Under the top plate of a spray head, a holder with the paint nozzle travels 80 mm up and down on a screw. This part steers it, supports the screw's lower end and forms the lower stop. Measure down from the plate's underside and forward from the screw's axis. The screw ends in a 6 mm journal; the 16 mm thick holder must stop with its underside 96 mm down. Its two ears embrace a flat guide 36 mm wide, whose rear face is 20 mm forward. Two M4 studs hang from the plate 39 mm forward and 22 mm apart. At 12.5 mm down, a spring on an 8.7 mm post pushes rearward with up to 145 N. Paint spray reaches everything. Make 300 a year.

A strip bent to a Z can do all four jobs: the upper flange bolts to the plate, the upright is the guide, and the foot holds the screw and stops the holder.

It is 3 mm 5052-H32, which bends without cracking, laser cut and powder coated against the paint. The strip is 36 mm wide throughout, so its own edges are the track for the ears and no rail has to be added.

The foot's top lies 96 mm down. It has a 6.4 mm hole for the journal. Half a degree at the upper bend shifts this hole by 0.8 mm, more than its play, but the screw is just as loose in the plate and leans with it.

By itself, the strip is too weak for a stop. A hand's 1 N m on the screw presses the holder onto the foot with some 500 N. At the edge of the studs' nuts, 35 mm from the screw's axis, that makes 17.5 N m on 54 mm³, or 324 MPa, and 5052-H32 yields at 195 MPa. So the screw itself must hold the foot up: before the strip is made, the screw's designer has to let the journal reach 3 mm below the foot and carry a stainless DIN 6799 ring in a 5 mm groove, 0.5 mm under the foot. The ring snaps on from the side once the strip is bolted up. Until the foot meets it, the strip still bends. The upright, 21.5 mm from the screw's axis, alone gives 21.5² x 96 / (70,000 x 81) = 0.0078 mm per newton, so the 0.5 mm takes no more than 64 N. That makes 2.2 N m at the nuts, or 41 MPa, and the ring bears the rest.

The spring pushes close to the upper bend, which keeps the moment small: 145 N x 12.5 mm = 1.8 N m on 54 mm³, or 34 MPa. Its post sits in an 8.7 mm hole in the upright. The hole's edge is only 2 mm from the bend, which would pull it oval, so it is cut small and drilled to size after bending. Two 4.5 mm holes take the studs.

The part in CadQuery (millimetres):

```python
"""Nozzle guide.

y points forward and z up; the plate's underside lies at z = 232.5, and the screw's axis at x = 0, y = 29.
"""

import cadquery as cq

CLEAR = {3: 3.4, 4: 4.5, 5: 5.5, 6: 6.6, 8: 8.5}  # clearance holes by thread
BRACKET_T = 3
SHEET_T = 1.5
NOZZLE_Z = 105
NOZZLE_HEIGHTS = (30, 110)
HOUSING_Z = (185, 237)
WEB_TOP = HOUSING_Z[1] - SHEET_T
WEB_UNDER = WEB_TOP - BRACKET_T
HEIGHT_SCREW_Y = 29
CUT_PLAY = 0.4
JOURNAL_D = 6
HOLDER_T = 16
GUIDE_Y = 49
GUIDE_HALF = 18
HOLDER_Z = WEB_UNDER - HOLDER_T - (NOZZLE_HEIGHTS[1] - NOZZLE_Z)
GUIDE_FOOT = HOLDER_Z - (NOZZLE_Z - NOZZLE_HEIGHTS[0])
GUIDE_SCREWS = [(-11, 68), (11, 68)]
SPRING_Z = 220
SPIGOT_SIZE = (8.7, 16)


def edge_at(y, z):
    """Selects the edge along x at (y, z)."""
    return cq.selectors.NearestToPointSelector((0, y, z))


t = BRACKET_T
part = (
    cq.Workplane("YZ")  # (y, z), normal +x
    .polyline([
        (HEIGHT_SCREW_Y - 10, GUIDE_FOOT),
        (GUIDE_Y, GUIDE_FOOT),
        (GUIDE_Y, WEB_UNDER),
        (GUIDE_Y + 28, WEB_UNDER),
        (GUIDE_Y + 28, WEB_UNDER - t),
        (GUIDE_Y + t, WEB_UNDER - t),
        (GUIDE_Y + t, GUIDE_FOOT - t),
        (HEIGHT_SCREW_Y - 10, GUIDE_FOOT - t),
    ])
    .close()
    .extrude(GUIDE_HALF, both=True)
    # inside radius t
    .edges(edge_at(GUIDE_Y, GUIDE_FOOT) + edge_at(GUIDE_Y + t, WEB_UNDER - t))
    .fillet(t)
    .edges(edge_at(GUIDE_Y + t, GUIDE_FOOT - t) + edge_at(GUIDE_Y, WEB_UNDER))
    .fillet(2 * t)
)

# a ring on the journal holds the foot up from below
journal_hole = (
    cq.Workplane("XY", origin=(0, HEIGHT_SCREW_Y, GUIDE_FOOT))
    .circle((JOURNAL_D + CUT_PLAY) / 2)
    .extrude(-t)
)
spigot_hole = (
    cq.Workplane("XZ", origin=(0, GUIDE_Y, SPRING_Z))
    .circle(SPIGOT_SIZE[0] / 2)
    .extrude(-t)
)
screw_holes = (
    cq.Workplane("XY", origin=(0, 0, WEB_UNDER))
    .pushPoints(GUIDE_SCREWS)
    .circle(CLEAR[4] / 2)
    .extrude(-t)
)

result = part.cut(journal_hole).cut(spigot_hole).cut(screw_holes)
```
